- Supports a folded antenna rod so that it cannot touch the solar cells beneath it.
- Datum: the axis of an M2.5 screw hole in a circuit board; z = 0 is the board's outer face.
- Rod: 2 mm in diameter, parallel to y, its axis at x = -7.5 and z = 2.4. It must leave freely in +z when released.
- The M2.5 cap screw already holds the board down. It has a 6 mm washer, which may sit on this part.
- Limits: y from -3.25 (the board's edge) to +3.75 (a switch's hole); x up to +3.5; nothing above z = 4.9.
- Load: 5 N down on the rod while someone ties it.
- The rod is live at radio frequency, so the part must insulate.
- Vacuum, -40 to +80 °C.
- One needed a year.

The screw that is already there does the holding, with glue to keep the part from turning, so the rest is a lug with a block at its end.

The block is 6 x 5.6 mm and 2.6 mm high, centred under the rod. A 90 degree vee is cut along it. The axis of a 2 mm rod lies 1.41 mm above the vee's point, so the point lies at 2.4 - 1.41 = 0.99 mm. The vee centres the rod sideways and is open upward, so nothing can hold the antenna back. About 1.4 mm of wall stands on each side at the top.

The lug is 1 mm thick, which adds little to the screw's height, and has a 2.9 mm hole. The block begins 4.5 mm from the screw's axis, clear of the 3 mm radius of the washer. The width of 5.6 mm stays inside both the board's edge and the switch's hole.

PA12 insulates and does not scratch the rod. Sintering makes a single piece without a tool or supports.

The part in CadQuery (millimetres):

```python
"""Rod rest. A vee under the stowed rod. Its origin is on the axis of the circuit board's screw that holds it, at the board's outer face."""

import math
import cadquery as cq

CLEAR = {1.6: 1.8, 2: 2.2, 2.5: 2.7, 3: 3.2, 4: 4.3, 8: 8.4}
ROW = 37.5
PCB = 1.6
HINGE_AT = (30, 337, 4)
ROD = 2
REST, REST_LUG = (6, 5.6, 2.6), 1  # the block's size in x, y and z; the lug's thickness

u, vee = HINGE_AT[0] - ROW, HINGE_AT[2] - PCB - ROD / math.sqrt(2)
lug = (
    cq.Workplane("XY")
    .moveTo(u / 2 + 1, 0)
    .slot2D(abs(u + 2) + REST[1], REST[1])
    .moveTo(0, 0)
    .circle((CLEAR[2.5] + 0.2) / 2)
    .extrude(REST_LUG)
)
block = cq.Workplane("XY").box(*REST, centered=(True, True, False)).translate((u, 0, 0))
groove = (
    cq.Workplane("XZ")
    .polyline([(u, vee), (u + REST[2], vee + REST[2]), (u - REST[2], vee + REST[2])])
    .close()
    .extrude(REST[1], both=True)
)
rest = lug.union(block).cut(groove)

result = rest
```
